Four ceramic burner tiles lie in an iron body, flush with its rim. This part holds them down on their soft seals and leaves the glowing area free. All positions are from the centre of the rim, x lengthwise.

- Rim: 570 x 125 mm, corners of 15 mm radius.
- Tiles: 135 x 94 mm, at x = ±68.5 and ±205.5. Gas comes out everywhere except in the outer 6.5 mm at the short edges and 4.5 mm at the long edges.
- Fasteners: at (±280, ±39), (±75, ±55) and (±225, ±55). Each has a shoulder 5.5 mm across and 1.2 mm high, under a head at least 8.5 mm across.
- Heat: this part runs about 550 K above cold, the iron about 150 K. It must not buckle or pull on the fasteners.
- The burner's opening is 630 x 145 mm.
- Yearly need: 5,000.

Heat growth settles this part. In stainless 304 the end fasteners see 280 x (18 x 550 - 11 x 150) x 10⁻⁶ = 2.3 mm of movement against the iron. Every hole is therefore a slot that lets the sheet grow 3 mm outward, with 0.5 mm free at each side. The sheet is 1 mm thick under 1.2 mm shoulders, so the heads never clamp it.

It is stamped from one sheet. Four windows 86 mm wide overlap the tiles by 4 mm at each long edge. The bars between them are 9 mm wide and hold each tile by 3.5 mm at a joint. Both overlaps stay on solid ceramic.

Lips bent down along the two long sides stiffen the sheet and bring its width to 130 mm. A 2 mm slit at the middle of each of the four sides relieves the hot edge. Cut edges are broken by 0.2 mm.

The part in CadQuery (millimetres):

```python
"""Cover."""

from math import copysign
import cadquery as cq

PLAQUE_L = 135
PLAQUES = 4
END_MARGIN = 6.5
GASKET_GAP = 2
PLAQUE_PITCH = PLAQUE_L + GASKET_GAP
SEAT_L = PLAQUES * PLAQUE_PITCH + GASKET_GAP
RIBS = [(PLAQUE_PITCH * (k - PLAQUES / 2), 0) for k in range(1, PLAQUES)]
HEAD_L = 570
RIM_W = 125
RIM_R = 15
END_SCREWS = [(x, y) for x in (-280, 280) for y in (-39, 39)]
RAIL_Y, RAIL_SCREW_X = 55, (-225, -75, 75, 225)
RAIL_SCREWS = [(x, y) for y in (-RAIL_Y, RAIL_Y) for x in RAIL_SCREW_X]
SHEET, BEND_R = 1, 1
EDGE_BREAK = 0.2  # brushed on the cut edges
COVER_W, COVER_LIP = 130, 7
WINDOW_L, WINDOW_W, WINDOW_R, BAR_W = SEAT_L - 2 * (GASKET_GAP + END_MARGIN), 86, 2, 9
SLIT_W, SIDE_SLIT, END_SLIT = 2, 12, 9  # these relieve the hot cover
RAIL_L = 536
GROWTH, SLOT_W = 3, 6.5  # the slots let the cover grow 3 at each end and 0.5 at each side


def cover_windows():
    """Each window's left and right end."""
    return list(zip([-WINDOW_L / 2] + [x + BAR_W / 2 for x, _ in RIBS], [x - BAR_W / 2 for x, _ in RIBS] + [WINDOW_L / 2]))


def slots(screws):
    """Middles of the slots, which reach from each screw toward the middle of the cover."""
    return [(x - copysign(GROWTH / 2, x), y) for x, y in screws]


def cut_edges(sheet):
    """Where the cut faces of a sheet piece meet its two sides."""

    def across(edge):
        return abs(edge.Length() - SHEET) < 0.001

    cut_faces = sheet.faces().filter(lambda face: any(across(edge) for edge in face.Edges()))
    return cut_faces.edges().filter(lambda edge: not across(edge))


lip_plane = cq.Workplane("XY", origin=(0, 0, SHEET - COVER_LIP))
inside = (
    lip_plane.box(RAIL_L, COVER_W - 2 * SHEET, COVER_LIP - SHEET, centered=(True, True, False))
    .edges("|X and >Z")
    .fillet(BEND_R)
)
cover = (
    lip_plane.box(RAIL_L, COVER_W, COVER_LIP, centered=(True, True, False))
    .edges("|X and >Z")
    .fillet(BEND_R + SHEET)
    .cut(inside)
)

plate = (
    cq.Workplane("XY")
    .box(HEAD_L, RIM_W, SHEET, centered=(True, True, False))
    .edges("|Z")
    .fillet(RIM_R)
)
cover = cover.union(plate)

for left, right in cover_windows():
    window = (
        cq.Workplane("XY", origin=((left + right) / 2, 0, 0))
        .box(right - left, WINDOW_W, 2 * COVER_LIP)
        .edges("|Z")
        .fillet(WINDOW_R)
    )
    cover = cover.cut(window)

side_slits = (
    cq.Workplane("XY")
    .rarray(1, RIM_W, 1, 2)
    .slot2D(2 * SIDE_SLIT, SLIT_W, 90)
    .extrude(COVER_LIP, both=True)
)
end_slits = (
    cq.Workplane("XY")
    .rarray(HEAD_L, 1, 2, 1)
    .slot2D(2 * END_SLIT, SLIT_W)
    .extrude(COVER_LIP, both=True)
)
screw_slots = (
    cq.Workplane("XY")
    .pushPoints(slots(END_SCREWS + RAIL_SCREWS))
    .slot2D(GROWTH + SLOT_W, SLOT_W)
    .extrude(COVER_LIP, both=True)
)
cover = cover.cut(side_slits).cut(end_slits).cut(screw_slots)

result = cut_edges(cover).chamfer(EDGE_BREAK)
```
